- Inside a survey rover's instrument housing: holds a second layer of electronics above the computer.
- Datum: mid-plane, the floor's top face, the rear line of floor screws; y forward, in mm.
- Floor: M5 screws at x ±151.5, y 0 and 448.
- Computer: 230 x 170 x 75 high, centred at y 240, sockets on its rear face. Two converters stand behind it. All need a hand from above.
- Fans: 120 square, 85 up, at y 130 in the right wall and y 350 in the left, reaching in to x ±173. Air must cross the computer.
- Five units, 0.7 kg in all, largest 110 x 85, with M4 threads in their bases.
- A lamp board, 150 x 80, holes 140 x 70, shows through a window in the rear wall at y -22, centred 95 up. Its leads pass forward. Its feed, a 6.5 mm cable, comes up through the floor at x 42, y 45, and is held 25 up by a clamp with an M4 thread.
- Dry, shaken. 20 a year.

A single sheet bent into a bridge answers most of this. Its top is the shelf, its rear leg carries the lamp board towards the window, and the open sides let air blow from fan to fan over the computer.

I take 2.3 mm 5052-H32, laser cut, with four bends and powder coated. The load is under a kilogram, so a leg-to-leg span of 412 mm needs no ribs. The top is 195 mm above the floor, higher than the fans' upper edge at 145 mm. The width is 320 mm, which clears each fan by nearly 13 mm.

Feet 30 mm deep turn outward, so all four screws can be driven from above past the shelf.

A hole of 170 x 130 mm over the computer's rear face lets a hand reach the plugs. The same hole takes the data leads up to the shelf. Left square from the laser, its edges can cut that hand, so they are broken by 0.3 mm on both faces before coating. Two 40 mm ports in the rear leg, one on each side of the board, let its feed in and most of its supply leads out.

The model, in FreeCAD:

```python
"""Bridge. Spans the computer: a shelf on top, the fans' air tunnel below, and a hand hole over the sockets and the 5 V converter, beside the 12 V one.

Drawn in the rover's coordinates: the brief's datum lies at x 0, y -390, z 465.28.
"""

import math
import FreeCAD as App
import Part
from FreeCAD import Vector

THIN = 1.9
LIGHT = 2.28
MEDIUM = 3.04
HEAVY = 4.76
BEND_R = {THIN: 2, LIGHT: 3, MEDIUM: 4, HEAVY: 9}
EDGE_BREAK = 0.3  # on the cut edges of the hand hole
CLEAR = {3: 3.4, 4: 4.5, 5: 5.5, 6: 6.6, 8: 9, 10: 11, 12: 13.5, 16: 17.5}
CLINCH_HOLE = {3: 4.2, 4: 5.4, 5: 6.4}
SIDES = (-1, 1)
DECK_Z = 443
BOARD_MARGIN = 5
RAIL_X = 124
RAIL = (40, 20)
CASE_Z = DECK_Z + RAIL[1]
CASE_FLOOR_Z = CASE_Z + LIGHT
WINDOW_Z = 560
BRIDGE_X, BRIDGE_Y, BRIDGE_Z, BRIDGE_FOOT = 160, (-372, 40), 660, 30
FOOT = (15, 26, 19)
FOOT_SCREWS, BRIDGE_SCREWS = ([(side * (RAIL_X + (RAIL[0] + FOOT[0]) / 2), y) for side in SIDES] for y in (BRIDGE_Y[0] - 18, BRIDGE_Y[1] + 18))
HAND_HOLE, HAND_HOLE_AT = (170, 130), (45, -285)
FLOOR_PORT = (42, -345)
LEG_PORTS = [(side * 118, WINDOW_Z) for side in SIDES]
DISTRIBUTOR = (150, 80)
CABLE_CLAMP_AT = (FLOOR_PORT[0], 490)
UNITS = {
    "Main converter": ((100, 80, 40), (-45, -130), [(-40, 0), (40, 0)]),
    "Radio receiver": ((44, 30, 16), (60, -165), [(-14, 0), (14, 0)]),
    "Contactor": ((56, 80, 66), (55, -70), [(0, -33), (0, 33)]),
    "Fuse holder": ((110, 34, 36), (-40, -30), [(-30, 0), (30, 0)]),
    "Branch fuse holder": ((60, 30, 30), (-50, -68), [(-20, 0), (20, 0)]),
    "Safety relay": ((100, 75, 45), (0, 42), [(-40, 0), (40, 0)]),
    "Computer": ((230, 170, 75), (0, -150), [(x, y) for x in (-80, 80) for y in (-60, 60)]),
    "12 V converter": ((74, 74, 32), (-70, -305), [(0, -28), (0, 28)]),
    "5 V converter": ((64, 54, 22), (100, -295), [(0, -18), (0, 18)]),
    "Router": ((110, 85, 30), (-102, -285), [(-40, 0), (40, 0)]),
    "CAN adapter": ((70, 45, 20), (110, -175), [(-25, 0), (25, 0)]),
    "Inertial unit": ((47, 44, 24), (0, -130), [(-16, 0), (16, 0)]),
    "Lidar interface": ((90, 70, 30), (95, -30), [(-32, 0), (32, 0)]),
    "Satellite receiver": ((80, 55, 25), (-90, -30), [(-28, 0), (28, 0)]),
}
BRIDGE_UNITS = list(UNITS)[9:]


def corners(width, height, at=(0, 0)):
    return [(at[0] + i * width / 2, at[1] + j * height / 2) for i in SIDES for j in SIDES]


def inset(path, depth):
    """The polyline moved to its right by depth."""
    normals = [((b[1] - a[1]) / math.dist(a, b), (a[0] - b[0]) / math.dist(a, b)) for a, b in zip(path, path[1:])]
    normals = [normals[0], *normals, normals[-1]]
    mitres = [(depth / (1 + m[0] * n[0] + m[1] * n[1]), m, n) for m, n in zip(normals, normals[1:])]
    return [(p[0] + k * (m[0] + n[0]), p[1] + k * (m[1] + n[1])) for p, (k, m, n) in zip(path, mitres)]


CASE_FLOOR = App.Placement(Vector(0, 0, CASE_Z), App.Rotation())
BRIDGE_TOP = App.Placement(Vector(0, 0, BRIDGE_Z - LIGHT), App.Rotation())
BRIDGE_LEG = App.Placement(Vector(0, BRIDGE_Y[0], 0), App.Rotation(Vector(1, 0, 0), 90))


def board_holes(size, at=(0, 0)):
    return corners(size[0] - 2 * BOARD_MARGIN, size[1] - 2 * BOARD_MARGIN, at)


def unit_screws(names):
    return [(UNITS[name][1][0] + x, UNITS[name][1][1] + y) for name in names for x, y in UNITS[name][2]]


def round_corner(before, point, after, radius):
    """Start, middle and end of the arc that rounds a square corner."""
    u, v = (before - point).normalize(), (after - point).normalize()
    middle = point + (u + v) * (radius * (1 - math.sqrt(0.5)))
    return [point + u * radius, middle, point + v * radius]


def sheet_section(x, path, t):
    """The section of a bent sheet: one face follows path, the metal lies to its right."""
    back, r = inset(path, t), BEND_R[t]
    front_radii, back_radii = [0], [0]
    for a, b, c in zip(path, path[1:], path[2:]):
        right_turn = (b[0] - a[0]) * (c[1] - b[1]) < (b[1] - a[1]) * (c[0] - b[0])
        front_radii.append(r + t * right_turn)
        back_radii.append(r + t * (not right_turn))
    radii = front_radii + [0, 0] + back_radii[:0:-1] + [0]
    points = [Vector(x, y, z) for y, z in path + back[::-1]]
    bends = []
    for i, (point, radius) in enumerate(zip(points, radii)):
        if radius:
            bends.append(round_corner(points[i - 1], point, points[i + 1], radius))
        else:
            bends.append([point])
    edges = []
    for i, bend in enumerate(bends):
        edges.append(Part.LineSegment(bends[i - 1][-1], bend[0]).toShape())
        if len(bend) == 3:
            edges.append(Part.Arc(*bend).toShape())
    return Part.Face(Part.Wire(edges))


def pad(plane, size, radius, depth, at=(0, 0)):
    box = Part.makeBox(size[0], size[1], 2 * depth, Vector(at[0] - size[0] / 2, at[1] - size[1] / 2, -depth / 2))
    upright = [e for e in box.Edges if e.BoundBox.ZLength > depth]
    return box.makeFillet(radius, upright).transformed(plane.toMatrix())


def holes(plane, points, diameter, depth):
    """Drills that reach depth to each side of the plane."""
    return [Part.makeCylinder(diameter / 2, 2 * depth, Vector(x, y, -depth)).transformed(plane.toMatrix()) for x, y in points]


BRIDGE_PORT_D = 40

(rear, front), foot = BRIDGE_Y, CASE_FLOOR_Z + LIGHT
path = [(rear - BRIDGE_FOOT, foot), (rear, foot), (rear, BRIDGE_Z), (front, BRIDGE_Z), (front, foot), (front + BRIDGE_FOOT, foot)]
part = sheet_section(-BRIDGE_X, path, LIGHT).extrude(Vector(2 * BRIDGE_X, 0, 0))
part = part.cut(pad(BRIDGE_TOP, HAND_HOLE, 20, LIGHT, HAND_HOLE_AT))

# the hand hole's edges in the shelf's underside and its top
rim = [
    e for e in part.Edges
    if e.BoundBox.ZLength < 0.01
    and e.CenterOfMass.z > BRIDGE_Z - LIGHT - 0.01
    and abs(e.CenterOfMass.x - HAND_HOLE_AT[0]) < HAND_HOLE[0] / 2 + 0.01
    and abs(e.CenterOfMass.y - HAND_HOLE_AT[1]) < HAND_HOLE[1] / 2 + 0.01
]
part = part.makeChamfer(EDGE_BREAK, rim)

drills = holes(CASE_FLOOR, FOOT_SCREWS + BRIDGE_SCREWS, CLEAR[5] + 0.5, 3 * LIGHT)
drills += holes(BRIDGE_TOP, unit_screws(BRIDGE_UNITS), CLEAR[4], 2 * LIGHT)
drills += holes(BRIDGE_LEG, LEG_PORTS, BRIDGE_PORT_D, 2 * LIGHT)
drills += holes(BRIDGE_LEG, [CABLE_CLAMP_AT], CLEAR[4], 2 * LIGHT)
drills += holes(BRIDGE_LEG, board_holes(DISTRIBUTOR, (0, WINDOW_Z)), CLINCH_HOLE[3], 2 * LIGHT)

result = part.cut(drills)
Part.show(result)
```
